Inside a robot's folding wheel, one piece joins the wheel to its hub and holds two servos. Datum: hub face z = 0, wheel axis on z.

- Hub: pilot Ø25, 8 high; four dogs Ø9, 6 high, at (±33, 0), (7.5, 42) and (−7.5, −42), each with an M4 screw.
- Servos: two cases, 40 × 20, back to back, x = −20 to 20, z = 20 to 40. Their flanges seat at y = ±25.6, with 2.9 mm screws at x = ±24, z = 25 and 35.
- Wheel shell: closes over the piece with an opening of 88 × 216.4. Twelve 2.9 mm screws at x = ±39, y = ±16, ±49 and ±80 enter the shell from the hub side; its posts start at z = 2.5.
- Loads: 11 N m from the hub, 1.3 kN radially in a fall, 3.2 N m from a stalled servo, when the pin of its 22 mm horn, at x = −32 on one servo and 32 on the other, is pressed toward the hub on a stop in the shell.
- Mud and splashes, −10 to 45 °C; 60 a year.

Sockets, posts and plate in one piece call for a shape that would need a costly mould, so at 60 a year it is sintered in PA12.

The base is 87.4 × 215.8 × 2.5 mm, with 0.3 mm of play all round in the shell. A collar with a 25.3 mm bore takes the hub's pilot over 8 mm: 1,300 / (25 × 8) = 6.5 MPa in the fall. Torque goes through four 9.4 mm sockets. Should only the two at x = ±33 bear, each takes 11 / 0.066 = 167 N, or 3 MPa on the dog. Each socket has a 2.3 mm roof for its screw.

Four posts, 40 mm high, carry the servo flanges. A stalled servo presses its horn's pin on the stop with 3.2 / 0.022 = 145 N. The pin lies 8 mm outside the nearer screws, which are 48 mm from the far ones, so the nearer end carries 145 × 56 / 48 = 169 N, and the far end 145 × 8 / 48 = 24 N the other way. The pilot holes run through the posts' full 10.6 mm, so powder comes out of them. Ribs 18 mm high join the posts in a frame and stop 2 mm short of the servo cases.

CAD program (CadQuery, mm):

```python
"""Spoke back."""

import cadquery as cq

SPOKE_END = 110
HINGE_X = 46
SPOKE_WALL = 1.8
BACK_T = 2.5
BACK_SCREWS = [(x, s * y) for x in (-39, 39) for y in (16, 49, 80) for s in (-1, 1)]
SERVO_AT = (-10, 2.6, 30)  # foot of the output axis
SERVO_L = 40
SERVO_W = 20
SERVO_FLANGE = 23
SERVO_HOLES = [(x, y) for x in (-14, 34) for y in (-5, 5)]
HUB_PILOT, HUB_PILOT_H = 25, 8
HUB_DOG, HUB_DOG_H, DOG_SOCKET_D, DOG_SOCKET_H = 9, 6, 13, 8.5
HUB_SIDE_HOLES, HUB_EAR_HOLES = [(-33, 0), (33, 0)], [(7.5, 42), (-7.5, -42)]
PILOT = {2.2: 1.7, 2.9: 2.3, 4.2: 3.3}  # holes for thread-forming screws

holes, (ox, oy, oz) = HUB_SIDE_HOLES + HUB_EAR_HOLES, SERVO_AT
post_x = (SERVO_L / 2 + 0.3, 28)
post_y = (15, oy + SERVO_FLANGE)

back = (
    cq.Workplane("XY")
    .rect(2 * (HINGE_X - SPOKE_WALL - 0.5), 2 * (SPOKE_END - SPOKE_WALL - 0.3))
    .extrude(BACK_T)
    .pushPoints([(0, 0)])
    .circle(HUB_PILOT / 2 + 3)
    .extrude(HUB_PILOT_H)
    .pushPoints(holes)
    .circle(DOG_SOCKET_D / 2)
    .extrude(DOG_SOCKET_H)
    # posts for the servos
    .rarray(sum(post_x), sum(post_y), 2, 2)
    .rect(post_x[1] - post_x[0], post_y[1] - post_y[0])
    .extrude(oz + SERVO_W / 2)
    .pushPoints([(-24, 0), (24, 0)])
    .rect(2, 30)
    .extrude(18)
    .pushPoints([(0, -20), (0, 20)])
    .rect(42, 2)
    .extrude(18)
)

servo_screws = (
    cq.Workplane("XZ")
    .pushPoints([(ox + x, oz + y) for x, y in SERVO_HOLES])
    .circle(PILOT[2.9] / 2)
    .extrude(oy + SERVO_FLANGE + 1, both=True)
)

back = (
    back.pushPoints([(0, 0)])
    .circle((HUB_PILOT + 0.3) / 2)
    .cutBlind(HUB_PILOT_H)
    .pushPoints(holes)
    .circle((HUB_DOG + 0.4) / 2)
    .cutBlind(HUB_DOG_H + 0.2)
    .pushPoints(holes)
    .circle(4.5 / 2)
    .cutBlind(DOG_SOCKET_H)
    .pushPoints(BACK_SCREWS)
    .circle(3.3 / 2)
    .cutBlind(BACK_T)
    .cut(servo_screws)
)

result = back
```
